This is the belly of a 1.45 kg radio-controlled flying wing, the lowest sheet of a glued stack 38 mm high. Positions are x/y in mm, x aft from the nose, mirrored about the centreline.

- The next sheet lies 6 mm above the belly.
- Leading edge: swept 32°, a half ellipse 32 deep over the whole stack. It ends on flat fins at y 615.5.
- Hinge line: from x 388, swept 20°. The belly steps up at half the chord between these lines, but within y 62 it runs aft to the motor bracket's foot, which begins at x 281.
- A 4 mm equipment floor stands 1 mm proud, in an outline with corners 77/70, 98/85, 122/85, 131/76, 160/76, 204/32, 272/32. The floor itself is 0.5 mm smaller all round, with rounded corners, and carries 15 N.
- Cooling slot, 30 x 8, across the centreline at x 169.
- Dowels, 5 mm, enter 3 mm at 420/560.

It lands on damp grass. We need 20 a year.

The belly has to be light and unharmed by damp, so I choose closed-cell extruded polystyrene, 6 mm thick to meet the next sheet. It is routed, because 20 a year pays for no mould.

The leading edge curves away downwards, so it is cut first, from below. The sheet is then turned over for everything else. The floor's seat is 3 mm deep: a 4 mm floor then stands 1 mm proud, and 3 mm of foam stays beneath it. Spread over the seat's 22,000 mm², 15 N is less than 0.001 MPa.

The dowel holes are 5.1 mm wide and 3 mm deep, blind, so the belly stays closed there. The middle tongue ends at x 280, 1 mm short of the bracket's foot. Where it leaves the step, the inside corners have a 3.5 mm radius for the cutter.

The part in FreeCAD (millimetres):

```python
"""Layer 1."""

import FreeCAD as App
import Part
from FreeCAD import Vector
from math import cos, pi, radians, sin, tan

RIGHT, LEFT = 1, -1
SIDES = (RIGHT, LEFT)
SPAN = 1245
SHEET = {1: 6, 2: 6, 3: 7, 4: 7, 5: 6, 6: 6}  # the layers' thicknesses, from the belly up
STEP = {1: 0.5, 2: 0.75, 5: 0.75, 6: 0.5}  # part of the chord at which a layer ends
NOSE_SWEEP, HINGE_SWEEP = 32, 20
ROOT_CHORD = 388  # nose to where the two hinge lines meet
NOSE_ROUND = 32  # depth of the leading edge's half ellipse
TONGUE_W = 124  # layers 1, 2, 5 and 6 run aft as a tongue
BELLY_END = 280  # layer 1 stops ahead of the bracket's foot
CORNER = 3.5  # inside corners of the routed outlines
DOWEL_HOLE = 5.1
DOWEL_SINK = 3
DOWELS = [(420, side * 560) for side in SIDES]
FIN_T = 7
BAY = ((77, 70), (98, 85), (122, 85), (131, 76), (160, 76), (204, 32), (272, 32))  # the right half, from the front; widest for fingers at the battery's ends
BAY_CORNER = 6
FLOOR_SINK = 3
VENT_X, VENT_L, VENT_W = 169, 30, 8  # air comes in ahead of the speed controller and leaves under the hatch's tongue
TIP = SPAN / 2 - FIN_T
STACK = sum(SHEET.values())


def leading_x(y):
    return abs(y) * tan(radians(NOSE_SWEEP))


def hinge_x(y):
    return ROOT_CHORD + abs(y) * tan(radians(HINGE_SWEEP))


def step_x(y, layer):
    return leading_x(y) + STEP[layer] * (hinge_x(y) - leading_x(y))


def both_halves(half):
    return [*half, *[(x, -y, *r) for x, y, *r in reversed(half) if y]]


def outline(points):
    """A polygon; a corner (x, y, r) is rounded."""
    corners = [Vector(p[0], p[1], 0) for p in points]
    bends = []
    for i, (x, y, *radius) in enumerate(points):
        corner = corners[i]
        if not radius:
            bends.append((corner,))
            continue
        r = radius[0]
        back = (corners[i - 1] - corner).normalize()
        ahead = (corners[(i + 1) % len(corners)] - corner).normalize()
        half_angle = back.getAngle(ahead) / 2
        reach = r / tan(half_angle)
        middle = (back + ahead).normalize() * (r / sin(half_angle) - r)
        bends.append((corner + back * reach, corner + middle, corner + ahead * reach))
    edges = []
    for i, bend in enumerate(bends):
        edges.append(Part.LineSegment(bends[i - 1][-1], bend[0]).toShape())
        if len(bend) == 3:
            edges.append(Part.Arc(*bend).toShape())
    return Part.Face(Part.Wire(edges))


def layer_plan(ahead=0):
    """The layer's outline, with its leading edge moved ahead by that much."""
    tongue = TONGUE_W / 2
    return outline(both_halves([
        (-ahead, 0), (leading_x(TIP) - ahead, TIP),
        (step_x(TIP, 1), TIP), (step_x(tongue, 1), tongue, CORNER),
        (BELLY_END, tongue),
    ]))


def bay_plan():
    return outline(both_halves([(x, y, BAY_CORNER) for x, y in BAY]))


def nose_cutter(side):
    """What lies ahead of the half ellipse along one leading edge."""
    sweep = radians(side * NOSE_SWEEP)
    along = Vector(sin(sweep), cos(sweep), 0)
    mid = STACK / 2  # middle of the stack above the layer's underside

    def at(depth, z):
        return Vector(depth * cos(sweep), -depth * sin(sweep), mid + z)

    ellipse = Part.Ellipse(at(0, 0), at(NOSE_ROUND, STACK / 2), at(NOSE_ROUND, 0))
    rest = Part.makePolygon([
        at(NOSE_ROUND, STACK / 2), at(NOSE_ROUND, STACK), at(-NOSE_ROUND, STACK),
        at(-NOSE_ROUND, -STACK), at(NOSE_ROUND, -STACK), at(NOSE_ROUND, -STACK / 2),
    ])
    profile = Part.Face(Part.Wire([ellipse.toShape(-pi / 2, pi / 2), *rest.Edges]))
    return profile.translated(along * -SPAN).extrude(along * (2 * SPAN))


def shaped_sheet():
    """The layer's outline with its share of the rounded leading edge and the dowels' holes; z = 0 is its underside."""
    sheet = layer_plan(ahead=5).extrude(Vector(0, 0, SHEET[1]))
    for side in SIDES:
        sheet = sheet.cut(nose_cutter(side))
    for x, y in DOWELS:
        sheet = sheet.cut(Part.makeCylinder(DOWEL_HOLE / 2, DOWEL_SINK, Vector(x, y, SHEET[1] - DOWEL_SINK)))
    return sheet


def vent_plan():
    r, y = VENT_W / 2, (VENT_L - VENT_W) / 2
    return Part.Face(Part.Wire([
        Part.LineSegment(Vector(VENT_X + r, -y, 0), Vector(VENT_X + r, y, 0)).toShape(),
        Part.Arc(Vector(VENT_X + r, y, 0), Vector(VENT_X, y + r, 0), Vector(VENT_X - r, y, 0)).toShape(),
        Part.LineSegment(Vector(VENT_X - r, y, 0), Vector(VENT_X - r, -y, 0)).toShape(),
        Part.Arc(Vector(VENT_X - r, -y, 0), Vector(VENT_X, -y - r, 0), Vector(VENT_X + r, -y, 0)).toShape(),
    ]))


layer = shaped_sheet()
seat = bay_plan().translated(Vector(0, 0, SHEET[1] - FLOOR_SINK)).extrude(Vector(0, 0, FLOOR_SINK))
layer = layer.cut(seat)  # seat of the bay floor
layer = layer.cut(vent_plan().extrude(Vector(0, 0, SHEET[1])))

result = layer
Part.show(result)
```
